- This fixed shaft carries the outer roll of a pipe groover.
- Positions run forward from the roll's middle.
- A full-complement needle bearing without an inner ring, 25.4 mm bore and 19.05 mm long, runs straight on it at the middle.
- It is held in two cheeks bored 25.4 mm: the rear one from −20 to −12.7 mm, the front one from 12.7 to 24.2 mm.
- The load is 40 kN, upward, always on the same side.
- An M5 set screw comes in from the side at 18.2 mm and must stop the shaft from turning and sliding.
- Grease has to reach the needles from a ¼-28 fitting at the front end.
- It must come out for a new bearing. 1,000 a year.

Needles run directly on this surface, so it must be hard, while the core has to bend without cracking. I choose 16MnCr5, turned from bar, case-hardened 0.9 mm deep to 60 HRC and ground to 25.37 mm. That slips into the cheeks with 0.03 mm clearance.

Taken as a point load between the cheeks, bending is 40 kN × 34.5 mm / 4 / 1,603 mm³ = 215 MPa. The real load is spread over the needles, so it is less.

The shaft is 43.7 mm long, flush with the front cheek and just short of the guide face behind the rear one. A 3 mm hole runs in from the fitting and turns out sideways under the needles. A dimple for the set screw, 1.5 mm deep before its drill point, lies on the same side. It fixes the shaft's angle, and so keeps the grease outlet a quarter turn away from the loaded surface.

The model, in FreeCAD:

```python
"""Roll shaft. z runs forward along its axis, with the roll's middle at z = GROOVE_X (54.79 mm); y points up."""

import FreeCAD as App
import Part
from FreeCAD import Vector

TIGHT = 0.03
SEAT_X = 31.5
FITTING_D = 6.35
FITTING_PITCH = 25.4 / 28
GREASE_D, FITTING_TAP, FITTING_DRILL = 3, 6.5, 8.5
COVER_T = 3.04
GASKET_SEAT, GROOVE_W = 15.9, 8.7
GROOVE_X = SEAT_X + COVER_T + GASKET_SEAT + GROOVE_W / 2
AXLE_D = 25.4
AXLE_X = 35.3
BLOCK_FRONT = 79
LOCK_X = 73
DIMPLE_D = 5.2
DIMPLE_DEPTH = 1.5


def hole(origin, direction, d, depth, point=False):
    """The cutter for a hole from the origin along the direction, flat or with a drill's point."""
    tool = Part.makeCylinder(d / 2, depth, origin, direction)
    if point:
        tip = Part.makeCone(d / 2, 0, 0.3 * d, origin + direction * depth, direction)
        tool = tool.fuse(tip)
    return tool


axle = Part.makeCylinder((AXLE_D - TIGHT) / 2, BLOCK_FRONT - AXLE_X, Vector(0, 0, AXLE_X))
axle = axle.makeChamfer(1, [e for e in axle.Edges if e.BoundBox.ZMax < AXLE_X + 0.1])
axle = axle.makeChamfer(0.5, [e for e in axle.Edges if e.BoundBox.ZMin > BLOCK_FRONT - 0.1])

nipple = Vector(0, 0, BLOCK_FRONT), Vector(0, 0, -1)
for cutter in (
    hole(*nipple, FITTING_D, FITTING_TAP),
    hole(*nipple, round(FITTING_D - FITTING_PITCH, 1), FITTING_DRILL, point=True),
    hole(*nipple, GREASE_D, BLOCK_FRONT - GROOVE_X + GREASE_D, point=True),
    hole(Vector(0, 0, GROOVE_X), Vector(-1, 0, 0), GREASE_D, AXLE_D),
    hole(Vector(-AXLE_D / 2, 0, LOCK_X), Vector(1, 0, 0), DIMPLE_D, DIMPLE_DEPTH, point=True),
):
    axle = axle.cut(cutter)

result = axle
Part.show(result)
```
